Fingers must be kept out of the elastic belts that link fifteen conveyor rollers, at 120 mm pitch, along one side rail. From the rail's lower edge and inner face: the rail is 4 mm thick and 80 high with a foot turned inward, 4 mm thick; the axles lie 63 mm up, held from outside by screws with 14 mm heads; the belts run 9 to 32 mm inside the rail and reach 17 mm from the axle's centre; the rollers' 20 mm necks lie 33 to 41 mm inside, and sacks slide past 98 mm up. The rail has four M4 threads for the guard, 57 mm up: 300 and 780 mm from the middle of the row of rollers toward the sacks' stop, and 180 and 660 the other way. The guard has to come off without removing a roller when a belt is changed, and 40 are needed a year.

It has to drop on from above, over rail and belts together, so it is an upside-down channel of 2 mm steel, 43 mm wide and 1,760 long. Laser cutting and four bends make it: two along the channel, and one for a flap at each end.

The inner leg stands in the 8 mm neck between each roller's body and its belt head. It reaches down to 8 mm above the rail's foot, so between the rollers the belts are closed in above, below and on both sides. The top is 84.5 mm up, 2.5 mm over the belts and 13.5 below the sacks.

Slots open at the bottom let both legs pass the axles: 25 mm wide round the 20 mm necks, and 18 mm round the 14 mm screw heads. No roller has to move. The outer leg is short, as it only hooks over the rail and takes four M4 screws. Edges are broken by 0.3 mm for the hands that lift it off.

The flaps are there because a plain channel is open at both ends, 35 by 78 mm, with a belt 23 mm inside. Each is 29 mm wide, stands 2 to 31 mm inside the rail and reaches down to 8 mm above the foot. The gaps beside it are under 6 mm.

The guard alone doesn't keep fingers out everywhere. Under each roller's end the slot leaves a hole 25 mm wide and 24 high above the rail's foot, 18 mm below the belts, and a guard that drops on over the necks can't close it. So I ask the rail's designer for a steel angle of 20 x 20 x 3, 1,740 long, welded to the rail's foot, with its upright 39 to 42 mm inside the rail and its other leg toward the rail. It ends 10 mm short of the guard at each end, which keeps it off the foot of the sacks' stop. That leaves 4 to 6 mm under the rollers, and 2 mm between the upright and the guard's inner leg. Until the angle is on the rail, the belts can be reached from below and the conveyor mustn't run.

The model, in build123d:

```python
"""Belt guard."""

import math
from collections import defaultdict, namedtuple
from build123d import *

STOCK = 4
ROLLER_PITCH = 120
ROLLER_COUNT = 15
ROLLER_Z = 975
ROLLER_NECK = 284
GUARD_T, GUARD_SCREWS, GUARD_SCREW_Z = 2, (-720, -240, 240, 720), 57  # over the belts
RAIL_IN = 325
RAIL_T = 4
RAIL_TOP = 992
RAIL_LOW = 912
RAIL_PAST = 40
PITCH = {3: 0.5, 4: 0.7, 5: 0.8, 6: 1, 8: 1.25, 10: 1.5, 12: 1.75, 16: 2, 20: 2.5}
CLEAR = {3: 3.4, 4: 4.5, 5: 5.5, 6: 6.6, 8: 9, 10: 11, 12: 13.5, 16: 17.5, 20: 22}
SIDES = {"+X": (1, 0, 0), "-X": (-1, 0, 0), "+Y": (0, 1, 0), "-Y": (0, -1, 0), "+Z": (0, 0, 1), "-Z": (0, 0, -1)}
HANGING = (Align.CENTER, Align.CENTER, Align.MAX)
LEAD_IN = 0.8
BEND_RADIUS = 1.25
SHEET_BREAK = 0.3
Cut = namedtuple("Cut", "kind side points d depth inner", defaults=(0,))


def facing(side, at=(0, 0, 0)):
    """The plane at that point that looks toward a side."""
    return Plane(origin=at, x_dir=(0, 1, 0) if side[1] == "X" else (1, 0, 0), z_dir=SIDES[side])


def polar(radius, degrees, about=(0, 0)):
    return (about[0] + radius * math.cos(math.radians(degrees)), about[1] + radius * math.sin(math.radians(degrees)))


def belt(circles):
    """The face inside a belt laid counter-clockwise round circles (u, v, r); a negative r makes a hollow curve."""
    pairs = list(zip(circles, circles[1:] + circles[:1]))
    normals = [math.degrees(math.atan2(b[1] - a[1], b[0] - a[0]) - math.acos((a[2] - b[2]) / math.dist(a[:2], b[:2]))) for a, b in pairs]
    edges = []
    for k, (a, b) in enumerate(pairs):
        came, goes = normals[k - 1], normals[k]
        sweep = (goes - came) % 360 if a[2] > 0 else -((came - goes) % 360)
        if a[2]:
            edges.append(Edge.make_three_point_arc(*(polar(a[2], came + sweep * f, a) for f in (0, 0.5, 1))))
        edges.append(Edge.make_line(polar(a[2], goes, a), polar(b[2], goes, b)))
    return Face(Wire(edges))


def outline(corners):
    """A polygon through (u, v) or (u, v, corner radius)."""
    face = Face(Wire.make_polygon([c[:2] for c in corners]))
    for u, v, radius in (c for c in corners if len(c) == 3):
        face = face.fillet_2d(radius, [face.vertices().sort_by_distance((u, v, 0))[0]])
    return face


def turned(profile, plane=Plane.XY):
    """A half section (radius, height[, corner radius]) revolved about the plane's normal."""
    return plane * Solid.revolve(Plane.XZ * outline(profile), 360, Axis.Z)


def prism(face, plane, start, end):
    return Solid.extrude(plane.offset(start) * face, plane.z_dir * (end - start))


def cutter(cut):
    """What one feature takes away, with its mouth at the origin."""
    if cut.kind == "slot":
        reach, r = (cut.d[0] - cut.d[1]) / 2, cut.d[1] / 2
        return prism(belt([(-reach, 0, r), (reach, 0, r)]), Plane.XY, -cut.depth, STOCK)
    if isinstance(cut.d, tuple):
        return Solid.make_box(*cut.d, cut.depth, Plane((-cut.d[0] / 2, -cut.d[1] / 2, 0)))
    if cut.kind == "face":
        return turned([(cut.inner / 2, 0), (cut.d / 2, 0), (cut.d / 2, cut.depth), (cut.inner / 2, cut.depth)])
    r, depth = cut.d / 2, cut.depth
    if cut.kind == "seat":
        return turned([(0, 0), (r + LEAD_IN, 0), (r, -LEAD_IN), (r, -depth), (0, -depth)])
    if cut.kind in ("spot", "pocket"):
        return turned([(0, 0), (r, 0), (r, -depth), (0, -depth)])
    core, further = pilot_hole(cut)
    step = [(core / 2, -depth), (core / 2, -depth - further)][:(core < cut.d) + bool(further)]
    point = math.radians(31 if cut.kind == "dowel" else 20)
    return turned([(0, 0), (r, 0), (r, -depth), *step, (0, -depth - further - core / 2 * math.tan(point))])


def pilot_hole(cut):
    """The drill that goes ahead of a tap or reamer, and how much deeper it goes."""
    if cut.kind == "tap":
        return round(cut.d - PITCH[cut.d] + 0.01, 1), 3 * PITCH[cut.d]
    return {"ream": (cut.d - 0.3, 2), "dowel": (cut.d - 0.3, 0)}.get(cut.kind, (cut.d, 0))


def broken_wires(all_faces, cut):
    """The outlines or openings along which a rim or mouth cut runs."""
    flat = all_faces.filter_by(GeomType.PLANE).filter_by(facing(cut.side))
    found = [flat.filter_by_position(Axis(p, SIDES[cut.side]), -0.1, 0.1).sort_by_distance(p)[0] for p in cut.points]
    return [face.outer_wire() if cut.kind == "rim" else face.inner_wires().sort_by(SortBy.LENGTH)[-1] for face in found]


def machine(cuts):
    """Takes the features out of the part that is being built."""
    for cut in cuts:
        if cut.kind in ("rim", "mouth"):
            chamfer([edge for wire in broken_wires(faces(), cut) for edge in wire.edges()], cut.depth)
        else:
            tool = cutter(cut)
            add([facing(cut.side, p) * tool for p in cut.points], mode=Mode.SUBTRACT)


def folded(path, thickness):
    """The section of a sheet that is bent along a path through its middle, with inner radii of one and a quarter thicknesses."""
    ways, sides = [(Vector(b) - Vector(a)).normalized() for a, b in zip(path, path[1:])], []
    for side in (1, -1):
        sides.append([])
        for point, before, after in zip(path, [ways[0], *ways], [*ways, ways[-1]]):
            edge = Vector(point) + (before + after).cross(Vector(0, 0, -side)) * (thickness / 2 / (1 + before.dot(after)))
            turn = round(before.cross(after).Z * side, 6)
            sides[-1].append((edge.X, edge.Y, *[(BEND_RADIUS + (turn < 0)) * thickness] * bool(turn)))
    return outline(sides[0] + sides[1][::-1])


RAIL_HOLES = [ROLLER_PITCH * (k - ROLLER_COUNT / 2) for k in range(ROLLER_COUNT + 1)]
ROLLERS = RAIL_HOLES[1:]
GUARD_OUT, GUARD_IN, GUARD_TOP = RAIL_T + GUARD_T / 2, ROLLER_NECK + 5 - RAIL_IN, RAIL_TOP - RAIL_LOW + (BEND_RADIUS + 0.5) * GUARD_T
GUARD_AT = -ROLLER_PITCH / 2  # its middle, along its rail
GUARD_PATH = [(GUARD_OUT, GUARD_SCREW_Z - 8), (GUARD_OUT, GUARD_TOP), (GUARD_IN, GUARD_TOP), (GUARD_IN, 12)]
GUARD_FLAP = (2, 31)  # from and to, inside the rail; one closes each end


def belt_guard_blank():
    half, axle = ROLLERS[-1] + GUARD_AT + RAIL_PAST, ROLLER_Z - RAIL_LOW
    end, legs = half - GUARD_T / 2, half - (BEND_RADIUS + 1) * GUARD_T - 1  # the legs stop 1 short of the flaps' bends
    with BuildPart() as guard:
        add(prism(folded(GUARD_PATH, GUARD_T), Plane.YZ, -legs, legs))
        add(prism(folded([(-end, 12), (-end, GUARD_TOP), (end, GUARD_TOP), (end, 12)], GUARD_T), Plane.XZ, *GUARD_FLAP))  # along the top, and down at both ends
        for y, clear in ((GUARD_OUT, 9), (GUARD_IN, 12.5)):  # notches for the axles' screws and the rollers' necks
            with Locations([(x + GUARD_AT, y, axle + clear) for x in ROLLERS]):
                Box(2 * clear, 2 * GUARD_T, axle + clear, align=HANGING, mode=Mode.SUBTRACT)
        machine([Cut("drill", "+Y", [(x - GUARD_AT, RAIL_T + GUARD_T, GUARD_SCREW_Z) for x in GUARD_SCREWS], CLEAR[4], GUARD_T + 1)])
    return guard.part


blank = belt_guard_blank()
thickness = GUARD_T
amount = SHEET_BREAK

with BuildPart() as piece:
    add(blank)
    normals = defaultdict(list)
    for face in piece.faces():
        for edge in face.edges():
            normals[edge].append(face.normal_at(edge @ 0.5))
    square = [edge for edge, pair in normals.items() if abs(pair[0].dot(pair[-1])) < 0.1 and abs(edge.length - thickness) > 0.01]
    chamfer([edge for edge in square if not edge.is_closed or edge.radius > CLEAR[20]], amount)

result = piece.part
```
